- Inner frame of a four-rotor drone: joins the arms and carries the circuit boards and battery socket. Three a year.
- Datum: stations in mm aft of the nose tip, Y toward the hatch.
- Body: bore radius 40. A 45 degree seat faces aft, radius 37 at station 228, open at the top over X ±19.6.
- Arms: on the diagonals, 5.5 thick, leading edge at 232, root at radius 33. Two 3 mm rods in each, at stations 240 and 253, go in to radius 7.
- Boards: four M3 studs on a 30.5 square, seated at station 278.
- Battery socket: body 22 x 10.6, centred at Y 31, back to station 242; two M3 screws 31 apart, seat at 228.
- Tray: a tongue 20 x 2 enters 4 deep at Y -25.5.
- Loads: 22 N forward on each arm at radius 130; 100 N sideways on the studs, acting at station 325.

The arms' bending should cross from one to another without passing through the shell. So four legs, 8.6 wide, meet in the middle, and each takes two rods. At the arm's root, 22 x 97 / 13 = 164 N pulls on a rod. Spread over 26 mm of bond that is 0.7 MPa.

It is printed in ASA on its front face, with the layers running from arm to arm. Sockets 11 wide hold the front 25 mm of the arm roots. The front edge is a cone that beds on the body's seat, so thrust presses the joint together.

The boards stand on posts 21 high, which are loaded across their layers. The sideways push pulls one with 100 x 47 / 43.1 = 109 N. Each post therefore spreads inward along its leg, to radius 6 at its foot. The corner there has still to be tested.

Two cheeks on the upper legs take the socket's screws, and a bar 8 high holds the tray's tongue.

The model, in CadQuery:

```python
"""Arm bulkhead."""

import math
import cadquery as cq

DIAGONALS = (45, 135, 225, 315)  # arms, and rotors 1 to 4
SIDES = (1, -1)
FIT = 0.2  # play a side where prints push together
BOND = 0.2  # epoxy line
LEAD_IN = 0.4
INSERT_WALL = 0.5  # of a heat-set insert
INSERT_SPARE = 1.5  # its hole is so much deeper
INSERT_M3 = (3, 5.7)
BODY_R = 42
WALL = 2
BORE_R = BODY_R - WALL
DOWEL_BLOCK_X = 19.6
ARM_T = 5.5
SEAT = 232  # station of the arms' leading edges
ROOT_CHORD = 56
ARM_NOSE, ARM_FLAT, ARM_TRAILING = 7, 28, 1  # ends of the section's parallel part; trailing edge
ARM_LAND = 1.6  # flat on the leading edge, which lies on the printer's bed
TENON_R, TAPER_R = 33, 44  # root end, and where the taper starts
SPAR_D = 3
SPAR_ROOT = 7
SPAR_Z = (8, 21)
BULKHEAD_Z, BULKHEAD_END, POST_END = 228, 257, 278
LEG_W, SOCKET_W, SOCKET_R = 8.6, 11, 29
BUTTRESS_R = 6  # each post runs in to this radius on its leg, against the sideways push on the studs
SHOULDER = 3  # conical stop in the centre body
BRIDGE_L, BRIDGE_H = 8, 8  # the bar that takes the tray
TRAY_Y = -26.5
TRAY_T = 2
TONGUE_W, TONGUE_L = 20, 4
XT_W = 22
XT_SCREW_X = 15.5
XT_Y = 31
XT_SEAT_L = 9
STACK_PITCH = 30.5


def square(pitch, across=None):
    """The four corners of a hole pattern."""
    return [(i * pitch / 2, j * (across or pitch) / 2) for i in SIDES for j in SIDES]


def level(y):
    """A plane at that height, whose sketch has X and the station as its axes. It faces away from the hatch."""
    return cq.Workplane("XZ", origin=(0, y, 0))


def across(x):
    """A plane square to X, whose sketch has Y and the station as its axes."""
    return cq.Workplane("YZ", origin=(x, 0, 0))


def turned(*points):
    """A solid of revolution about Z, from the corners of its half section."""
    return cq.Workplane("XZ").polyline(points).close().revolve(360, (0, 0, 0), (0, 1, 0))


def insert_hole(size):
    """The hole for a heat-set insert, from z = 0 down, with its lead-in."""
    radius, depth = size[0] / 2 + INSERT_WALL, size[1] + INSERT_SPARE
    return turned((0, 0), (radius + FIT, 0), (radius, -FIT), (radius, -depth), (0, -depth))


def arm_section(plane, chord, grow=0):
    """Half of the arm's aerofoil, drawn with its thickness along X and its chord along Y."""
    half, land, edge = ARM_T / 2 + grow, ARM_LAND / 2 + grow, ARM_TRAILING / 2 + grow
    return (
        plane.moveTo(0, -grow)
        .lineTo(land, -grow)
        .bezier([(half, ARM_LAND), (half, ARM_NOSE)], includeCurrent=True)
        .lineTo(half, ARM_FLAT)
        .tangentArcPoint((edge, chord + grow), relative=False)
        .lineTo(0, chord + grow)
        .close()
    )


def arm_socket():
    """The room for one arm's root and its two spars."""
    socket = (
        arm_section(across(TENON_R), ROOT_CHORD, FIT)
        .extrude(TAPER_R - TENON_R)
        .mirror("XZ", union=True)
    )
    spars = (
        across(SPAR_ROOT - INSERT_SPARE)
        .pushPoints([(0, z) for z in SPAR_Z])
        .circle(SPAR_D / 2 + BOND)
        .extrude(BORE_R - SPAR_ROOT - WALL)
    )
    socket = socket.union(spars)
    for z in SPAR_Z:
        lead_in = cq.Solid.makeCone(
            SPAR_D / 2 + BOND,
            SPAR_D / 2 + BOND + LEAD_IN,
            LEAD_IN,
            cq.Vector(TENON_R - LEAD_IN, 0, z),
            cq.Vector(1, 0, 0),
        )
        socket = socket.union(cq.Workplane(obj=lead_in))
    return socket


POST_INSERTS = [(x, y, POST_END) for x, y in square(STACK_PITCH)]
XT_INSERTS = [(s * XT_SCREW_X, XT_Y, BULKHEAD_Z) for s in SIDES]

radius = BORE_R - BOND

# for the battery's socket; they stand on the two upper legs
inner, outer = XT_W / 2 + FIT, DOWEL_BLOCK_X - FIT
cheeks = (
    level(BODY_R)
    .center(0, BULKHEAD_Z)
    .polyline([(inner + LEAD_IN, 0), (outer, 0), (outer, XT_SEAT_L), (inner, XT_SEAT_L), (inner, LEAD_IN)])
    .close()
    .extrude(BODY_R - XT_SCREW_X)
    .mirror("YZ", union=True)
    .intersect(cq.Workplane("XY").circle(radius).extrude(POST_END))
)

# for the board stack, each as wide as its leg, with a buttress along it
span = STACK_PITCH * math.sqrt(2)
posts = cq.Workplane("XY")
for angle in DIAGONALS[:2]:
    posts = posts.add(
        cq.Workplane("XY", origin=(0, 0, BULKHEAD_END))
        .slot2D(span + LEG_W, LEG_W, angle)
        .extrude(POST_END - BULKHEAD_END)
    )
posts = posts.combine().cut(
    turned((0, BULKHEAD_END), (BUTTRESS_R, BULKHEAD_END), ((span - LEG_W) / 2, POST_END), (0, POST_END))
)

leg = cq.Workplane("XY", origin=(0, 0, BULKHEAD_Z)).box(
    BODY_R, LEG_W, BULKHEAD_END - BULKHEAD_Z, centered=(False, True, False)
)
leg = leg.union(
    cq.Workplane("XY", origin=(SOCKET_R, 0, BULKHEAD_Z))
    .box(BODY_R - SOCKET_R, SOCKET_W, BULKHEAD_END - BULKHEAD_Z, centered=(False, True, False))
    .edges("|Z")
    .fillet(1)
)
bulkhead = cq.Workplane("XY", origin=(0, TRAY_Y + TRAY_T / 2, BULKHEAD_Z)).box(
    2 * SOCKET_R, BRIDGE_H, BRIDGE_L, centered=(True, True, False)
)
for angle in DIAGONALS:
    bulkhead = bulkhead.union(leg.rotate((0, 0, 0), (0, 0, 1), angle))
bulkhead = bulkhead.intersect(
    turned(
        (0, BULKHEAD_Z),
        (BORE_R - SHOULDER, BULKHEAD_Z),
        (radius, BULKHEAD_Z + SHOULDER - BOND),
        (radius, POST_END),
        (0, POST_END),
    )
)

bulkhead = bulkhead.union(cheeks)
for place in XT_INSERTS:
    bulkhead = bulkhead.cut(insert_hole(INSERT_M3).rotate((0, 0, 0), (0, 1, 0), 180).translate(place))
bulkhead = bulkhead.union(posts)
for place in POST_INSERTS:
    bulkhead = bulkhead.cut(insert_hole(INSERT_M3).translate(place))
for angle in DIAGONALS:
    bulkhead = bulkhead.cut(arm_socket().translate((0, 0, SEAT)).rotate((0, 0, 0), (0, 0, 1), angle))

# slot for the tray's tongue
half, depth = TRAY_T / 2 + FIT, TONGUE_L + 1
slot = (
    across(0)
    .center(TRAY_Y + TRAY_T / 2, BULKHEAD_Z)
    .polyline(
        [(-half - LEAD_IN, 0), (half + LEAD_IN, 0), (half, LEAD_IN), (half, depth), (-half, depth), (-half, LEAD_IN)]
    )
    .close()
    .extrude(TONGUE_W / 2 + FIT, both=True)
)

result = bulkhead.cut(slot)
```
